The flight camera of a quadcopter hangs between two upright plates, one each side. Datum: frame centre for y, nose negative, and the lower deck's top face for z, mm.

- Lower deck, 2.5 thick: a slot 5.1 × 2.1 at y −59.5.
- Top deck, 2 thick, underside at z 32.5: slots 5.1 × 2.1 at y −60 and −42.
- A post in front has its rearmost face at y −68.8.
- The camera, 20 square and about 10 g, pivots at y −61.8, z 14.5. Its screw sits in a soft insert that is pushed in from the nose and stays captive behind the post.
- The plate must not rattle.
- Crash load from the camera: about 5 N.
- Both sides use the same shape; 600 a year.

Phenolic laminate 2 mm thick fits the slots and is routed flat, with no bending or second setup.

The plate is a C, open toward the nose. Its mouth runs from z 6.3 to 24.3 and is 14.3 mm deep, so the soft insert surrounds the pivot and slides in from the front. Behind the mouth a spine about 4 mm wide remains, which is ample for 5 N.

One tab goes down and two go up. Each is 5 mm long and stops 0.1 mm short of flush. The corners at their roots are relieved by 0.8 mm, so the shoulders seat fully.

Between shoulders the plate is 32.65 mm high, 0.15 mm more than the gap. The top deck clamps it and so stops any rattle. A nip of 0.04 mm would be too little: with plate and posts each cut to ±0.05 mm, the plate could end up 0.06 mm short of the gap and rattle. With 0.15 mm the deck always has 0.05 to 0.25 mm to clamp. It bows up by the nip and rests on the shoulders, so the upper tabs still stop short of its top face. The front edge at y −68.3 clears the post by 0.5 mm. A 2 mm hole near the top takes a miniature cable tie, up to 1.8 mm wide; the common 2.5 mm tie does not pass.

CAD program (build123d, mm):

```python
"""Side plate. Lies flat: its x is the frame's y, its y the height over the lower deck."""

from build123d import *

ARM_T = 5
DECK_T = 2.5
PLATE_T = 2
POST_SHORT = 25
POST_LONG = POST_SHORT + DECK_T + ARM_T
THIN_R = 0.8
TIE_D = 2
SIDE_NIP = 0.15  # the side plates stand this much over the posts, so the top deck clamps them; plate and posts can be off by 0.1 together
SIDE_FRONT, SIDE_H = -68.3, POST_LONG + SIDE_NIP
SIDE_HOLE = (-49.4, 28.3)
SIDE_MOUTH = [(SIDE_FRONT, 24.3), (-56, 24.3), (-54, 22), (-54, 14.5), (-55.5, 11.6), (-58.6, 11.6), (-62, 6.3), (SIDE_FRONT, 6.3)]
SIDE_BACK = [(-53.5, 0), (-53.5, 6), (-50.4, 12), (-49.8, 16), (-41, 16), (-35, 26), (-35, SIDE_H)]
TAB, TAB_SHORT_OF_FLUSH, FOOT_TAB_Y, HEAD_TABS_Y = 5, 0.1, -59.5, (-60, -42)


def rounded(corners, radius=THIN_R):
    """A face through the corners, each rounded by its own radius or by the common one."""
    points = [Vector(c[0], c[1]) for c in corners]
    turn = sum(a.cross(b).Z for a, b in zip(points, points[1:] + points[:1]))
    with BuildSketch(mode=Mode.PRIVATE) as sketch:
        Polygon(*(points if turn > 0 else points[::-1]), align=None)
        for point, corner in zip(points, corners):
            r = corner[2] if len(corner) > 2 else radius
            if r:
                fillet(sketch.vertices().sort_by_distance(point)[0], r)
    return sketch.face()


def side_outline():
    return rounded([*SIDE_MOUTH, (SIDE_FRONT, 0), *SIDE_BACK, (SIDE_FRONT, SIDE_H)])


tabs = [(FOOT_TAB_Y, 0, DECK_T), *((y, SIDE_H, PLATE_T) for y in HEAD_TABS_Y)]
with BuildPart() as plate:
    with BuildSketch():
        add(side_outline())
        for y, shoulder, through in tabs:
            with Locations((y, shoulder)):
                Rectangle(TAB, 2 * (through - TAB_SHORT_OF_FLUSH))
                with GridLocations(TAB + 2 * THIN_R, 0, 2, 1):
                    Circle(THIN_R, mode=Mode.SUBTRACT)
    extrude(amount=PLATE_T)
    with Locations(SIDE_HOLE):
        Hole(TIE_D / 2)

result = plate.part
```
